This part joins a small vacuum gripper to a robot arm and forms the floor of its vacuum chamber. Datum: centre of the back face, X lengthwise, Z toward the work, in mm.

- Arm: M3 screws at (±10, ±13) and 3 mm pins at (±21, -2), all reaching 4.5 deep. A G1/8 fitting at the centre has an 8 mm stud.
- Gasket: a flat frame, 57.5 x 41 outside, corners R1.6, 3 wide, lying at Z 4.
- Valve plate: rests on the gasket at Z 5.5. Its deck is at Z 9, and air needs 1 mm under it. Ribs 1.2 wide, along X -16.65 and 15.35 and along Y ±8.5, and 9 mm bosses round the sleeves hang from it down to Z 6.7. Four domes stand at Z 4, at (0, ±8.5) and (±21, 3).
- Four sleeves at X -20.15 and 18.85, Y ±12: 4.7 mm feet ending at Z 4.7, each clamped by an M3 screw with 670 N. An O-ring of 4.5 x 1.5 round each seals at Z 5.5.
- Cup pad: its skirt, 59.3 x 42.8 outside and 0.75 thick, stands on this part's rim at Z 5.5.
- Load: 44 N pull, 60 kPa vacuum.
- Room: 66 x 48.
- 1,500 a year.

The part needs accurate holes, threads that hold and an airtight floor, all in a small thickness. I mill it from 6061-T6, which takes the threads directly, and anodise it.

The plate is 59.5 x 43 x 5.5 mm. A pocket of 57.7 x 41.2 mm, 1.5 deep, gives the gasket 0.1 mm of play at each side and leaves a 4 mm floor. The arm's screws need 5 mm of full thread and a drilled depth of 7 mm, which would pierce that floor. Bosses of 6 mm therefore rise to Z 8 over the screw and pin holes. A 13 mm boss carries the port thread through 8 mm and leaves 1.6 mm of wall round it.

Islands of 7.6 mm bring the O-ring lands up to Z 5.5. In each, a 4.8 mm seat, 0.8 deep, centres a sleeve. Its floor is flat so that the whole foot bears, and only its mouth has a lead-in.

CAD program (CadQuery, mm):

```python
"""Base."""

import math
import cadquery as cq

COLUMNS, ROWS = 9, 7
PITCH, ROW_PITCH, STAGGER = 6.5, 6, 1.3
SCREW_COLUMNS, SCREW_ROWS = (1, 7), (1, 5)
BASE_L, BASE_W, BASE_H, BASE_R = 59.5, 43, 5.5, 1.5
REBATE_W, REBATE_H = 0.6, 0.9
CHAMBER_L, CHAMBER_W, CHAMBER_DEPTH, CHAMBER_R = 57.7, 41.2, 1.5, 1.7  # the gasket lies on its floor, along the wall
ISLAND_D = 7.6  # lands for the O-rings
BOSS_Z, HOLE_BOSS_D = 8, 6  # bosses over the port and the blind holes rise into the valve plate's hollow
PORT_D = 9.728
PORT_BOSS_D = 13
MOUNT_X, MOUNT_Y, MOUNT_THREAD, MOUNT_DRILL = 20, 26, 5, 7  # four blind M3 with 5 of full thread, for screws that go 4.5 deep
DOWEL_D, DOWEL_DEPTH, DOWEL_CORE, DOWEL_DRILL = 3, 5, 2.8, 5.8  # two H7 holes for ISO 2338 pins in the arm's adapter
DOWEL_X, DOWEL_Y = 42, -2  # off the centre line, so that the gripper goes on one way only
SEAT_D, SEAT_DEPTH = 4.8, 0.8  # pilot and stop of a sleeve
M3, M3_PITCH, M3_CORE, TAP_LEAD = 3, 0.5, 2.5, 2.2  # the tap's lead in pitches
LEAD_IN, THREAD_LEAD = 0.3, 0.15
FLOOR_Z = BASE_H - CHAMBER_DEPTH
MOUNT_TAP = MOUNT_THREAD + TAP_LEAD * M3_PITCH


def grid_place(column, row):
    return ((column - (COLUMNS - 1) / 2) * PITCH + (-1) ** row * STAGGER / 2, (row - (ROWS - 1) / 2) * ROW_PITCH)


SCREWS = [grid_place(c, r) for r in SCREW_ROWS for c in SCREW_COLUMNS]
MOUNTS = [(math.copysign(MOUNT_X / 2, x), math.copysign(MOUNT_Y / 2, y)) for x, y in SCREWS]
DOWELS = [(side * DOWEL_X / 2, DOWEL_Y) for side in (-1, 1)]


def rounded_block(length, width, height, radius, z):
    block = cq.Workplane("XY", origin=(0, 0, z)).box(length, width, height, centered=(True, True, False))
    return block.edges("|Z").fillet(radius)


def holes(places, profile):
    """Turned cutters at the places; the profile runs in (radius, z) from axis to axis."""
    cutter = cq.Workplane("XZ").polyline(profile).close().revolve(360, (0, 0, 0), (0, 1, 0))
    return cq.Workplane("XY").pushPoints(places).eachpoint(cutter.val())


base = rounded_block(BASE_L - 2 * REBATE_W, BASE_W - 2 * REBATE_W, REBATE_H, BASE_R - REBATE_W, 0)
base = base.union(rounded_block(BASE_L, BASE_W, BASE_H - REBATE_H, BASE_R, REBATE_H))

# vacuum chamber, with a lead-in for the gasket
base = base.cut(rounded_block(CHAMBER_L, CHAMBER_W, CHAMBER_DEPTH, CHAMBER_R, FLOOR_Z))
base = base.newObject(base.faces(">Z").val().innerWires()[0].Edges()).chamfer(LEAD_IN)

# islands, and the bosses over port, mounting holes and dowel holes
for (sx, sy), (mx, my) in zip(SCREWS, MOUNTS):
    base = base.union(
        cq.Workplane("XY", origin=(0, 0, FLOOR_Z))
        .center((sx + mx) / 2, (sy + my) / 2)
        .slot2D(math.hypot(mx - sx, my - sy) + ISLAND_D, ISLAND_D, math.degrees(math.atan2(my - sy, mx - sx)))
        .extrude(CHAMBER_DEPTH)
    )
base = base.union(
    cq.Workplane("XY", origin=(0, 0, FLOOR_Z))
    .circle(PORT_BOSS_D / 2)
    .pushPoints(MOUNTS + DOWELS)
    .circle(HOLE_BOSS_D / 2)
    .extrude(BOSS_Z - FLOOR_Z)
)

# sleeve seats over through threads: a lead-in at the mouth, and a flat floor under the sleeve's whole foot
base = base.cut(holes(SCREWS, [
    (0, 0),
    (M3 / 2 + THREAD_LEAD, 0),
    (M3 / 2, THREAD_LEAD),
    (M3 / 2, BASE_H - SEAT_DEPTH),
    (SEAT_D / 2, BASE_H - SEAT_DEPTH),
    (SEAT_D / 2, BASE_H - LEAD_IN),
    (SEAT_D / 2 + LEAD_IN, BASE_H),
    (0, BASE_H),
]))

# vacuum port: a fitting, or an O-ring in the adapter, seals on the flat back round it
base = base.cut(holes([(0, 0)], [
    (0, 0),
    (PORT_D / 2 + THREAD_LEAD, 0),
    (PORT_D / 2, THREAD_LEAD),
    (PORT_D / 2, BOSS_Z),
    (0, BOSS_Z),
]))

# blind mounting threads
base = base.cut(holes(MOUNTS, [
    (0, 0),
    (M3 / 2 + THREAD_LEAD, 0),
    (M3 / 2, THREAD_LEAD),
    (M3 / 2, MOUNT_TAP),
    (M3_CORE / 2, MOUNT_TAP),
    (M3_CORE / 2, MOUNT_DRILL),
    (0, MOUNT_DRILL),
]))

# reamed dowel holes
base = base.cut(holes(DOWELS, [
    (0, 0),
    (DOWEL_D / 2 + LEAD_IN, 0),
    (DOWEL_D / 2, LEAD_IN),
    (DOWEL_D / 2, DOWEL_DEPTH),
    (DOWEL_CORE / 2, DOWEL_DEPTH),
    (DOWEL_CORE / 2, DOWEL_DRILL),
    (0, DOWEL_DRILL),
]))

result = base
```
